Please design the ring that holds a strut's screw bearings and passes 309 N of thrust, either way, to the foot. Datum: the flange face it stands on, z = 0.

- Flange: spigot 16.77 across, 7.8 high; four M2 screws rise 3.5 mm at x ±8.5, y ±5.6.
- Bearing pair: 23 outside, 8 high, from z = 10.8, under an M24 x 0.5 ring 2.7 long. A 20.8 magnet turns below it.
- Aluminium barrel: bore 25.4, resting on your top at z = 21.8. At z = 6.5 it has keys 2.9 wide and 5.9 high at 0, 120 and 240 degrees, reaching in to radius 11.2, M1.6 screws 3.5 each side of them, and one M1.6 midway between keys.
- Sensor board: 4.6 wide, from z = -1 to 34.2, at 83 degrees, inner face at radius 12.05, parts reaching in to 10.2 below the magnet, and staying clear of it where they face it.
- Lead cores, 0.6 thick, pass round the foot below z = 2.8.

It also carries off 1.6 W of motor heat. 18 a year.

The bearings must run true to the flange's spigot, so the 16.8 bore, the 23 mm bearing seat and the M24 thread are all cut in one chucking. I use 7075 because it conducts the motor's heat and expands with the aluminium barrel.

The bearings stand on a shoulder left by a 21.2 bore, which also clears the magnet by 0.2 all round. The shoulder, less the board's window, carries 309 N on 59 mm², or 5 MPa. The outside is 25.34, to slide in the barrel; this leaves only 0.67 mm of wall outside the M24 thread, where the barrel backs it up.

The foot is turned down to 23.4 for the lead cores. The key pockets are 6.4 high, 0.5 more than the keys, so the top edge alone sets the barrel's height. A groove 4.7 wide seats the board, with a window inward for its parts. The M2 threads are 4.2 deep.

CAD program (FreeCAD, mm):

```python
"""Motor mount. Here z = 0 lies 1 mm below the flange face it stands on, so heights are 1 mm more than in the brief."""

import FreeCAD as App
import Part
from FreeCAD import Vector

FLIP = App.Rotation(Vector(1, 0, 0), 180)
SIDES = (1, -1)
PITCH = {1.6: 0.35, 2: 0.4, 2.5: 0.45, 3: 0.5, 4: 0.7, 6: 1}
FINE_PITCH = 0.5
RUN = 0.06
EDGE = 0.3  # lead-in chamfers
TIE_BOLTS = [(x, y) for x in (8.5, -8.5) for y in (5.6, -5.6)]
PILOT_D = 16.8
MOTOR_FLANGE_T = 1
CORE_D, MOUNT_H, CAVITY_H = 25.4, 22.8, 9
RIBBON_ROOM_D, RIBBON_ROOM_H = 23.4, 3.8
BEARING_D = 23
BEARING_W = 4
OUTER_RING_BORE = 21.2
RING_D = 24
LOCKNUT_L = 2.5
RUNNING_GAP = 0.3
BOARD_W = 4.6
BOARD_R = 12.05
BOARD_ANGLE = 83
BOARD_PLAY, WINDOW_W, WINDOW_R, WINDOW_H = 0.1, 4, 10.2, 12.4
KEY_ANGLES, SCREW_ANGLES, BAND_SCREW_H, BAND_SCREW_R = (0, 120, 240), (60, 180, 300), 7.5, 13.4
KEY_W = 3
KEY_R = 11.2
KEY_SCREW_Y = 3.5
KEY_SCREW_R = 13.2
KEY_POCKET_L = 6.4
SCREW_Z = CAVITY_H + RUNNING_GAP
BEARING_Z = SCREW_Z + LOCKNUT_L
RING_Z = BEARING_Z + 2 * BEARING_W


def radial(angle, r, z, across=0):
    """A place on a round piece, with its z pointing outward."""
    turn = App.Placement(Vector(0, 0, 0), App.Rotation(Vector(0, 0, 1), angle))
    return turn * App.Placement(Vector(r, across, z), App.Rotation(Vector(0, 1, 0), 90))


BAND_SCREWS = [radial(angle, BAND_SCREW_R, BAND_SCREW_H) for angle in SCREW_ANGLES]
BAND_SCREWS += [radial(angle, KEY_SCREW_R, BAND_SCREW_H, side * KEY_SCREW_Y) for angle in KEY_ANGLES for side in SIDES]
KEYS = [radial(angle, KEY_R, BAND_SCREW_H) for angle in KEY_ANGLES]


def half_section(*corners):
    """The section of a turned piece, from corners (diameter, z)."""
    points = [Vector(d / 2, 0, z) for d, z in corners]
    return Part.Face(Part.makePolygon(points + points[:1]))


def panel(x0, x1, y0, y1, r=0):
    """A block of height WINDOW_W on a rectangle between its sides, with round corners if r is given."""
    block = Part.makeBox(abs(x1 - x0), abs(y1 - y0), WINDOW_W, Vector(min(x0, x1), min(y0, y1), 0))
    if r:
        block = block.makeFillet(r, [e for e in block.Edges if e.BoundBox.ZLength > WINDOW_W / 2])
    return block


def slot(length, width, height):
    """A block with round ends, long in x."""
    r = width / 2
    x = length / 2 - r
    outline = [
        Part.LineSegment(Vector(-x, -r, 0), Vector(x, -r, 0)),
        Part.Arc(Vector(x, -r, 0), Vector(x + r, 0, 0), Vector(x, r, 0)),
        Part.LineSegment(Vector(x, r, 0), Vector(-x, r, 0)),
        Part.Arc(Vector(-x, r, 0), Vector(-x - r, 0, 0), Vector(-x, -r, 0)),
    ]
    return Part.Face(Part.Wire([g.toShape() for g in outline])).extrude(Vector(0, 0, height))


def hole(place, d, depth):
    """A flat-bottomed hole, down from its place."""
    return Part.makeCylinder(d / 2, depth, Vector(0, 0, -depth)).transformed(place.toMatrix())


def core_depth(d, depth):
    """How deep the tap drill goes for a blind thread."""
    return depth + 2 * PITCH[d]


def tapped(place, d, depth):
    """A blind thread, with the tap drill's run-out."""
    return hole(place, d, depth).fuse(hole(place, d - PITCH[d], core_depth(d, depth)))


TIE_THREAD, RING_THREAD_END, RING_CORE = 4.2, RING_Z - 0.2, RING_D - FINE_PITCH
BOARD_SEAT = radial(BOARD_ANGLE, BOARD_R, 0)


def board_cuts():
    """Depth under the board's seat, and block, of its groove, of the window for its parts, and of the notch through the thread."""
    half, depth = (BOARD_W + BOARD_PLAY) / 2, BOARD_R - WINDOW_R
    return [(0, panel(WINDOW_W, -MOUNT_H - WINDOW_W, -half, half)), (depth, panel(WINDOW_W, -WINDOW_H, -WINDOW_W / 2, WINDOW_W / 2, 1)),
            (depth, panel(EDGE - RING_THREAD_END, -MOUNT_H - WINDOW_W, -half, half, 1))]


outside, foot, run_out = CORE_D - RUN, MOTOR_FLANGE_T, RING_THREAD_END - 2 * FINE_PITCH
mount = half_section(
    (PILOT_D, foot + EDGE), (PILOT_D + 2 * EDGE, foot), (RIBBON_ROOM_D, foot), (RIBBON_ROOM_D, RIBBON_ROOM_H), (outside, RIBBON_ROOM_H),
    (outside, MOUNT_H - EDGE), (outside - 2 * EDGE, MOUNT_H),
    (RING_D, MOUNT_H), (RING_D, RING_THREAD_END), (RING_CORE, RING_THREAD_END), (RING_CORE, run_out), (BEARING_D, run_out - EDGE), (BEARING_D, BEARING_Z),
    (OUTER_RING_BORE, BEARING_Z), (OUTER_RING_BORE, CAVITY_H), (PILOT_D, CAVITY_H),
).revolve(Vector(0, 0, 0), Vector(0, 0, 1), 360)
for x, y in TIE_BOLTS:
    mount = mount.cut(tapped(App.Placement(Vector(x, y, foot), FLIP), 2, TIE_THREAD))
for spot in BAND_SCREWS:
    mount = mount.cut(hole(spot, 1.6, CORE_D / 3))
for spot in KEYS:
    mount = mount.cut(slot(KEY_POCKET_L, KEY_W, KEY_W).transformed(spot.toMatrix()))
for depth, block in board_cuts():
    place = BOARD_SEAT * App.Placement(Vector(0, 0, -depth), App.Rotation())
    mount = mount.cut(block.transformed(place.toMatrix()))

result = mount.removeSplitter()
Part.show(result)
```
